- Keeps the windings of a stepper motor off its steel stack. One goes in from each end, both from the same tool. Datum: the stack's end face, z outward.
- Stack: 29.5 long; eight poles 8 wide; slots between octagons 28 and 37.5 from axis to flats; slot mouths 2.6.
- Coils: 76 wires of 0.61, tightly wound, standing 7 above the stack.
- At one end, four 0.8 mm square pins, z = 1 to 11.5, stand 38.5 from the axis, midway between poles. Wire is wrapped round them by needle.
- That end also carries a circuit board with its underside at z = 9.4. Leads 1.75 thick run outward beneath it.
- At the other end, wires cross from coil to coil behind the poles, and the two phases must stay apart.
- Winding temperature up to 130 °C.
- 100,000 a year.

Thin walls, heat and wire tension point to glass-filled nylon, PA6-GF30, injection moulded. The part pulls straight off along the axis.

- Slot liners are 1.2 thick at the stack's end and reach 14.6 down. Two halves leave 0.3 between them, so they never meet before seating.
- Saddles 1.35 high cover the pole ends, with corners of R0.8 for the wire.
- Outer cheeks are 7.4 high, just above the coils. Inner cheeks rise to 9.4 and carry the board, which leaves 2 mm for the leads.
- Two horns on each outer cheek also reach 9.4. At one end they support the board; at the other they guide one phase's wires above the cheek, while the other phase runs low.
- Posts 3 across and 4.5 high have 1.05 sockets. A pin measures 1.13 over its corners, so it bites.
- The cheeks are cut away round each post for the needle, with edges of R0.4.

The model, in CadQuery:

```python
"""Insulator. One of two like halves: z = 0 lies on the stack's end, the liners reach down into the slots."""

import math
import cadquery as cq

SIDE = 85
CORE_DRAFT = 3
SHEET = 0.5
POLES = 8
POLE_W, SHOE, YOKE, MOUTH = 8, 28, 37.5, 2.6  # shoe and yoke from the axis
LINER, LINER_L, LINER_PLAY, LINER_DRAFT, SADDLE_R, CHEEK_H = 1.35, 14.6, 0.15, 0.5, 0.8, 7.4
EYE_W = POLE_W + 2 * LINER
PIN_Z = 1
PIN_SOCKET = 1.05
POST_D, POST_H, POST_CIRCLE, WRAP_ROOM = 3, 4.5, 77, 12
POSTS = (POST_CIRCLE / 2, 180 / POLES, 360, POLES)
HORN_W, HORN_SPAN, GUIDE_R = 1.6, 15, 0.4  # two horns on each outer cheek; edges that guide wire are rounded
LEAD_ROOM = 2
BOARD_Z = CHEEK_H + LEAD_ROOM
HALF = math.pi / POLES  # angle from a pole to the middle of a slot


def flare(height):
    """What a drafted wall gives way over a height."""
    return height * math.tan(math.radians(LINER_DRAFT))


def around(part, start=0):
    """Eight copies of a part about the axis."""
    copies = cq.Workplane("XY")
    for n in range(POLES):
        copies = copies.add(part.rotate((0, 0, 0), (0, 0, 1), start + n * 360 / POLES))
    return copies


def octagon(apothem):
    """Corners of an octagon with a flat across each pole."""
    radius = apothem / math.cos(HALF)
    return [
        (radius * math.cos((2 * n + 1) * HALF), radius * math.sin((2 * n + 1) * HALF))
        for n in range(POLES)
    ]


def slot(inset):
    """Corners of a winding slot between poles, shoes and yoke, its middle on +x."""
    inner, outer, side = SHOE + inset, YOKE - inset, POLE_W / 2 + inset
    (x0, y0), (x1, y1) = [
        (r * math.cos(HALF) + side * math.sin(HALF), r * math.sin(HALF) - side * math.cos(HALF))
        for r in (inner, outer)
    ]
    return [(x0, -y0), (x1, -y1), (outer / math.cos(HALF), 0), (x1, y1), (x0, y0), (inner / math.cos(HALF), 0)]


# saddles over the ends of the poles
saddle = (
    cq.Workplane("XY", origin=(SHOE + LINER / 2, 0, 0))
    .box(YOKE - SHOE - LINER, EYE_W, LINER, centered=(False, True, False))
    .edges("|X and >Z")
    .fillet(SADDLE_R)
)

# cheeks hold the end turns
outer_cheek = (
    cq.Workplane("XY")
    .polyline(octagon(YOKE - LINER_PLAY))
    .close()
    .extrude(CHEEK_H, taper=LINER_DRAFT)
    .cut(
        cq.Workplane("XY", origin=(0, 0, CHEEK_H))
        .polyline(octagon(YOKE - LINER + flare(CHEEK_H)))
        .close()
        .extrude(-CHEEK_H, taper=LINER_DRAFT)
    )
)
x0, x1 = SHOE + LINER_PLAY, SHOE + LINER
y0, y1 = [x * math.tan(HALF) - MOUTH / 2 / math.cos(HALF) for x in (x0, x1)]
inner_cheek = (
    cq.Workplane("XY")
    .polyline([(x0, -y0), (x1, -y1), (x1, y1), (x0, y0)])
    .close()
    .extrude(BOARD_Z, taper=LINER_DRAFT)
)

# a liner is open at the mouth between the shoes, which passes the winding needle
corners = slot(LINER_PLAY)
liner = (
    cq.Workplane("XY")
    .placeSketch(cq.Sketch().polygon(corners + corners[:1]).vertices().fillet(SHEET))
    .extrude(-LINER_L, taper=LINER_DRAFT)
    .cut(
        cq.Workplane("XY", origin=(0, 0, -LINER_L))
        .polyline(slot(LINER - flare(LINER_L)))
        .close()
        .extrude(LINER_L, taper=LINER_DRAFT)
    )
    .cut(
        cq.Workplane("XY", origin=(SHOE, 0, -LINER_L))
        .rect(YOKE - SHOE, MOUTH + 2 * flare(LINER_L))
        .extrude(LINER_L, taper=LINER_DRAFT)
    )
)

insulator = (
    outer_cheek
    .union(around(saddle))
    .union(around(inner_cheek))
    .union(around(liner, 180 / POLES))
)

# here the needle wraps a pin, or leads a crossover out
wrap_room = (
    cq.Workplane("XY", origin=(0, 0, POST_H))
    .polarArray(*POSTS)
    .circle(WRAP_ROOM / 2)
    .extrude(CHEEK_H, taper=-CORE_DRAFT)
)
insulator = (
    insulator.cut(wrap_room)
    .edges(cq.selectors.BoxSelector((-SIDE, -SIDE, POST_H + GUIDE_R), (SIDE, SIDE, CHEEK_H - GUIDE_R)))
    .fillet(GUIDE_R)
)

# at the end with the pins the horns carry the board, at the other they hold one phase's crossovers
horn_x, horn_y = YOKE - (LINER + LINER_PLAY) / 2, (HORN_SPAN - HORN_W) / 2
horns = (
    cq.Workplane("XY")
    .placeSketch(
        cq.Sketch()
        .push([(horn_x, -horn_y), (horn_x, horn_y)])
        .rect(LINER - LINER_PLAY, HORN_W)
        .reset()
        .vertices()
        .fillet(GUIDE_R)
    )
    .extrude(BOARD_Z, taper=LINER_DRAFT)
)
insulator = insulator.union(around(horns))

posts = cq.Workplane("XY").polarArray(*POSTS).circle(POST_D / 2).extrude(POST_H, taper=LINER_DRAFT)
sockets = (
    cq.Workplane("XY", origin=(0, 0, PIN_Z))
    .polarArray(*POSTS)
    .circle(PIN_SOCKET / 2)
    .extrude(POST_H - PIN_Z)
)
result = insulator.union(posts).cut(sockets)
```
